Each folding arm of a spraying drone swings on two short steel pins, one above and one below a hollow aluminium tongue. I need the bearing between pin and tongue.

Datum: the outer face of the tongue's cheek, on the pin's axis.

- The cheek is 3 mm thick and bored 10.00 mm.
- The 8 mm pin comes from outside and ends 2.9 mm below the datum, its last 0.6 mm tapered.
- The fork's face is 0.8 mm above the datum and slides past when the arm turns.
- A 1 mm rubber washer with an 11.3 mm hole lies in that gap and must stay centred.
- The motor's lead passes inside the tongue and must never touch the pin.

The arm turns by hand, about 120°, a few times a day. Unlocked, its weight puts about 160 N sideways on each pin. In flight a lock carries the load. There is chemical mist and no regular greasing. We use 24,000 a year.

Slow turning without grease against a steel pin suits phosphor bronze. The piece is round and small, so it is turned from bar and parted off.

The pin bears over 3.0 mm: 160 N / (8 x 3.0 mm) = 6.7 MPa, which is low for bronze. The bore is 8.08 mm, for free turning with little shake. The outside is 10.05 mm, a 0.05 mm press fit, with a tapered lead at the inner end.

A flange 11.2 mm across and 0.7 mm thick stops the bush on the cheek. It leaves 0.1 mm to the fork, so it takes the thrust before aluminium meets aluminium. Its rim also centres the rubber washer.

At the inner end a 0.8 mm floor with a 6 mm hole leaves a ledge under the pin. If the pin creeps inward, it stops there and stays off the lead.

The model, in CadQuery:

```python
"""Pivot bush. Pressed in up to its flange, which is the thrust face and locates the washer; its floor keeps the pin off the lead."""

import cadquery as cq

PIN_D = 8
BUSH_D = 10
BUSH_PRESS = 0.05
BUSH_PLAY = 0.08
BUSH_FLANGE_D, BUSH_FLANGE_T, BUSH_FLOOR, BUSH_VENT = 11.2, 0.7, 0.8, 6
TONGUE_H = 23
WAY_H = 17

BUSH_L, BUSH_R, BUSH_BORE = (TONGUE_H - WAY_H) / 2, (BUSH_D + BUSH_PRESS) / 2, PIN_D + BUSH_PLAY
BUSH_END = -BUSH_L - BUSH_FLOOR
BUSH_PROFILE = [(BUSH_R - 0.3, BUSH_END), (BUSH_R, BUSH_END + 0.6), (BUSH_R, 0), (BUSH_FLANGE_D / 2, 0), (BUSH_FLANGE_D / 2, BUSH_FLANGE_T)]

inside = [(BUSH_BORE / 2, BUSH_FLANGE_T), (BUSH_BORE / 2, -BUSH_L), (BUSH_VENT / 2, -BUSH_L), (BUSH_VENT / 2, BUSH_END)]
bush = cq.Workplane("XZ").polyline(BUSH_PROFILE + inside).close().revolve(360, (0, 0, 0), (0, 1, 0))

result = bush
```
